- A humanoid's thigh is driven from one side of a drum-shaped hip drive. This part reaches round the drum and steadies the thigh at the drum's far end.
- Datum: the hip pitch axis, along x, at the leg's middle; z up.
- Thigh: inner wall face at x = −38, top edge at z = −142; at z = −178 the wall steps out to x = −43. Four M5 threads at y ±13, z −152 and −168.
- Far end: a standing 20 mm journal from x = −78.1 to −85.1, for a 6804 bearing (20 × 32 × 7).
- Drum: up to 150 mm diameter as far as x = −67.5, screw heads included, then tapering to 96 mm at x = −75.1. Behind the axis, 20 degrees above level and from 29 mm out, the drive's 15.5 mm wide power socket stands out to x = −78.5. The part swings round the drum from 30 degrees back to 100 degrees forward.
- Load: 140 N m of tilting, shared with the drive's own bearing 59 mm away; at most 2.4 kN here.
- The robot's middle plane is at x = −120.5.
- 200 a year, used indoors.

The bearing sits 40 mm further in than the thigh's wall, with a drum between, so the brace is a bowed strap milled from a 7075 block. It is 44 mm wide and 11 mm thick beside the drum, and passes the drum's end with 1 mm to spare, but with only 0.4 mm at the end's 96 mm edge, where it already begins to bend in. The power socket reaches 2.4 mm into the strap's plane; with the thigh 30 degrees back, the strap still stays 5 mm clear of it. Below the drum it slants in to the wall and thickens to about 20 mm.

The bearing seat is bored from the side away from the drum and ends at a 2 mm lip, so the bearing can't move towards the drum.

The foot is 60 mm wide and 7 mm thick, with four M5 screws and two dowels. If the brace took the whole 2.4 kN, the 40 mm offset would bend the foot with 96 N m. Across the dowel holes, 48 mm of metal remain, and the stress is about 245 MPa. 7075 yields near 500 MPa, twice that; 6061, at 276, would have only an eighth in hand.

Across the thigh, the screws alone would not hold the whole 2.4 kN. That load acts 160 mm from the middle of the screws and turns the foot with 384 N m; the grip of four M5 screws holds about 100 N m, or 0.6 kN at the bearing. Beyond that the foot would slip in its 5.5 mm holes. So it widens to 60 mm below the thigh's top edge, which the wall has room for, and takes two hardened 6 mm dowels at y ±21, z −160, drilled and reamed through foot and wall together once the journal has lined the brace up. Each carries about 9.1 kN, which presses on the 7 mm foot with 218 MPa, and 6 mm of metal remain between its hole and the foot's side. The thigh's designer is asked to keep the wall solid at both places; once reamed, brace and thigh stay a pair.

CAD program (OpenSCAD, mm):

```openscad
// Thigh brace. Bows from the thigh's inner wall to a bearing on the pitch drive's cover.

$fn = 96;
eps = 0.01;
steps = 32;  // segments in each arc of a profile

SEAT = 0.01;  // a ball bearing's outer ring is so much larger than the bore that it is pressed into
LEAD = 0.5;  // lead-in chamfer
SCREW_CLEAR = 5.5;  // M5

HIP_END = -56.1;  // the far end of the hip pitch drive
STUB_BEARING_OD = 32;  // 6804, steadies a drive's far end
STUB_L = 10;
PAIR_GAP = 19;  // from the middle of the leg to each finned drive
THIGH_TOP = -142;
BRACE_W = 62;
BRACE_FOOT = -38;
BRACE_SCREWS = [for (y = [-13, 13], z = [-152, -168]) [y, z]];
BRACE_DOWEL = 6;
BRACE_DOWELS = [for (y = [-21, 21]) [y, -160]];  // they keep the foot from turning; drilled and reamed together with the thigh's wall
BRACE_X = HIP_END - PAIR_GAP - STUB_L;  // the end of the pitch drive's stub

out = BRACE_X - 2;
inner = BRACE_X + STUB_L - 1;

function polar(r, angle) = r * [cos(angle), sin(angle)];
function spot(c) = [c[0], c[1]];

// The arc of radius r that rounds corner p between its neighbours a and b.
function rounded(a, p, b, r) =
    let (
        u = (a - p) / norm(a - p),
        v = (b - p) / norm(b - p),
        half = acos(u * v) / 2,
        centre = p + (u + v) / norm(u + v) * r / sin(half),
        first = p + u * r / tan(half) - centre,
        start = atan2(first[1], first[0]),
        turn = sign(cross(-u, v)) * (180 - 2 * half)
    )
    [for (i = [0 : steps]) centre + polar(r, start + turn * i / steps)];

// A polygon; a third number rounds that corner.
module outline(corners) {
    n = len(corners);
    polygon([
        for (k = [0 : n - 1])
            let (c = corners[k])
            each len(c) > 2
                ? rounded(spot(corners[(k + n - 1) % n]), spot(c), spot(corners[(k + 1) % n]), c[2])
                : [c]
    ]);
}

// Direction of the radius at which the belt leaves circle a for circle b.
function leave(a, b) =
    atan2(b[1] - a[1], b[0] - a[0]) - acos((a[2] - b[2]) / norm(spot(b) - spot(a)));

// The outline of a belt round circles [u, v, radius], anticlockwise; a negative radius hollows it.
module wrap(circles) {
    n = len(circles);
    ways = [for (k = [0 : n - 1]) leave(circles[k], circles[(k + 1) % n])];
    polygon([
        for (k = [0 : n - 1])
            let (
                c = circles[k],
                before = ways[(k + n - 1) % n],
                turn = ((ways[k] - before) % 360 + 360) % 360 - (c[2] < 0 ? 360 : 0)
            )
            for (i = [0 : steps]) spot(c) + polar(c[2], before + turn * i / steps)
    ]);
}

// Holes along x from start to end; mouth is the width of a 90 degree chamfer at the start.
module holes(start, end, d, spots = [[0, 0]], mouth = 0) {
    for (s = spots)
        translate([start - eps, s[0], s[1]])
            rotate([0, 90, 0]) {
                cylinder(d = d, h = end - start + 2 * eps);
                if (mouth > 0)
                    cylinder(r1 = d / 2 + mouth + eps, r2 = d / 2, h = mouth + eps);
            }
}

module strap() {
    rotate([90, 0, 0])
        linear_extrude(BRACE_W, center = true)
            outline([
                [out, 24],
                [out, -78, 130],
                [BRACE_FOOT - 7, -143, 12],
                [BRACE_FOOT - 7, -177],
                [BRACE_FOOT, -177],
                [BRACE_FOOT, THIGH_TOP + 0.5],
                [-24, THIGH_TOP + 0.5],
                [-24, THIGH_TOP + 4],
                [inner, -78, 110],
                [inner, 24]
            ]);
}

difference() {
    intersection() {
        strap();
        // the strap widens into its foot
        rotate([90, 0, 90])
            linear_extrude(400, center = true)
                wrap([
                    [0, 0, 22],
                    [-32, -132, -10],
                    [-23, -150, 7],
                    [-23, -170, 7],
                    [23, -170, 7],
                    [23, -150, 7],
                    [32, -132, -10]
                ]);
    }
    holes(out, BRACE_X + 7 - eps, STUB_BEARING_OD - SEAT, mouth = LEAD);
    holes(out, inner, 28);
    holes(BRACE_FOOT - 7, BRACE_FOOT, SCREW_CLEAR, BRACE_SCREWS);
    holes(BRACE_FOOT - 7, BRACE_FOOT, BRACE_DOWEL, BRACE_DOWELS);
}
```
